- Function: hangs under a plastic plate in an insect killer and gives a wire guard something to be clamped against.
- Datum: the clamp screw's axis where it meets the guard's inner side; y runs inward, z up.
- Guard: two 1.8 mm wires, axes at x ±5.3, lie on it. The clamp is 1.9 thick, with an M3 × 8 screw from outside and no room for a loose nut.
- Clamp lips: pass at x ±8.1, reaching y 2.3.
- Plate: a 7 mm boss with its face at z 11 and a 2.9 tapping screw at y 11.1. Two ribs, 9.4 apart, flank the fixing.
- Earth: on half the brackets an M4 stud at y 20.6, with a nut and lug above.
- Grid, 2,000 V: a 3 mm rod at y 18.6, z -18, with wire ends 3.5 above it. Keep 15 mm away.
- Load: 20 N inward at the wires.
- Quantity: 400,000 a year.

The guard needs a thread, an earth and a stiff stop in one small piece, so I stamp it from 1.52 mm DC01 steel in a progressive die, then tumble it and zinc plate it.

The pad is 14 × 9 mm: wide enough to carry both wires, and narrow enough to pass between the clamp's lips. Sheet alone would give the M3 screw only three turns. A collar is therefore drawn 1.3 mm further and tapped, which makes 2.8 mm of thread, over five turns, without a nut.

Above the pad a neck 9 mm wide rises to the boss and turns inward as a foot, which fits between the ribs and can't turn. The foot is 26 mm long, with a 3.3 mm hole for the fixing and a 4.3 mm hole for the earth stud. Every bracket has both.

The 20 N push bends the foot at the fixing hole: 20 × 10.2 = 204 N mm on 2.2 mm³, about 93 MPa.

CAD program (FreeCAD, mm):

```python
"""Clip bracket. The face that the guard lies on is z = 0, the tapped collar is at the origin, and the foot turns up.

The brief's y (inward) is z here, and its z (up) is y."""

import math

import FreeCAD as App
import Part
from FreeCAD import Vector

CLEAR = 3.3
STUD_HOLE = 4.3
WIRE = 1.8
GUARD_Y = 40
CLIP_Z = 228
BRACKET_T, BRACKET_W, BRACKET_PAD, BRACKET_TOP, BRACKET_FOOT, BRACKET_Y = 1.52, 9, (14, 9), 239, 26, 28
COLLAR_TAP = 3
COLLAR_H = 1.3
BOND_Y = 18.5  # each guard's earth stud, in the foot of its left bracket
BRACKET_HOLES = [(GUARD_Y - WIRE / 2 - y, d) for y, d in ((BRACKET_Y, CLEAR), (BOND_Y, STUD_HOLE))]


rise, t = BRACKET_TOP - CLIP_Z, BRACKET_T


def point(y, z):
    return Vector(-BRACKET_W / 2, y, z)


def bend(r):
    """The quarter bend of radius r, from the flat to the foot."""
    y, z, m = rise - 2 * t, 2 * t, r * math.sqrt(0.5)
    return Part.Arc(point(y, z - r), point(y + m, z - m), point(y + r, z)).toShape()


profile = Part.Wire([
    Part.makeLine(point(0, 0), point(rise - 2 * t, 0)),
    bend(2 * t),
    Part.makeLine(point(rise, 2 * t), point(rise, BRACKET_FOOT)),
    Part.makeLine(point(rise, BRACKET_FOOT), point(rise - t, BRACKET_FOOT)),
    Part.makeLine(point(rise - t, BRACKET_FOOT), point(rise - t, 2 * t)),
    bend(t),
    Part.makeLine(point(rise - 2 * t, t), point(0, t)),
    Part.makeLine(point(0, t), point(0, 0)),
])
bracket = Part.Face(profile).extrude(Vector(BRACKET_W, 0, 0))
pad = Part.makeBox(*BRACKET_PAD, t, Vector(-BRACKET_PAD[0] / 2, -BRACKET_PAD[1] / 2, 0))
collar = Part.makeCylinder((COLLAR_TAP + t) / 2, t + COLLAR_H)
tap = Part.makeCylinder(COLLAR_TAP / 2, t + COLLAR_H)
bracket = bracket.fuse(pad).fuse(collar).removeSplitter().cut(tap)
for along, d in BRACKET_HOLES:
    bracket = bracket.cut(Part.makeCylinder(d / 2, t, Vector(0, rise, along), Vector(0, -1, 0)))

result = bracket.removeSplitter()
Part.show(result)
```
